Two of these sit end to end on a servo motor's shaft, each carrying a ring of ten magnets and closing their magnetic circuit.

- Shaft seat: 9.02 mm js6. The core must stay fixed on it at 0.56 N m and 6000 rpm.
- Magnets: 11.2 mm long arcs of 32°, with an inner radius of 8.1 mm and radial side faces, bonded on. They need even spacing, and a slightly wide one must still seat.
- Each pole sends about 22 µWb each way round through one core. This field is nearly steady.
- Inertia should be low.
- A jig must be able to set the angle between the two cores from their outside.
- Quantity: 120,000 a year.

Since the field hardly changes in the core, it need not be laminated. A solid ring 3.6 mm thick carries 22 µWb / (3.6 × 11.2 mm²) = 0.55 T, well below saturation.

The outline is the same along the whole 11.2 mm, so it is pressed from iron powder and sintered. Ten ribs then come with the pressing and need no milling. Each stands 0.4 mm high and 0.45 mm wide. The magnets leave 4° between them, which is 0.57 mm at 8.1 mm radius, so each has 0.12 mm of play and a wide one still lies flat. The ribs back up the adhesive against torque and give the jig its angle.

Sintering alone cannot hold a press fit this fine, so the bore is ground to 9.00 mm for 0.02 mm of interference. Chamfers of 0.3 mm at both ends lead it onto the shaft.

The part in build123d (millimetres):

```python
"""Rotor core."""

from build123d import *

LEAD_IN = 0.3
POLES = 10
CORE_R, CORE_BORE, ROW_L = 8.1, 9, 11.2
RIB_W, RIB_H = 0.45, 0.4  # a wide magnet still seats on the core between two ribs as sintered


def core_outline():
    """Low ribs space the magnets and take their torque."""
    with BuildSketch() as sketch:
        Circle(CORE_R)
        with PolarLocations(CORE_R, POLES, 180 / POLES):
            RectangleRounded(2 * RIB_H, RIB_W, 0.15)
    return sketch.sketch


with BuildPart() as core:
    extrude(core_outline(), amount=ROW_L)
    Hole(CORE_BORE / 2)
    chamfer([e for e in core.edges().filter_by(GeomType.CIRCLE) if abs(e.radius - CORE_BORE / 2) < 0.01], LEAD_IN)

result = core.part
```
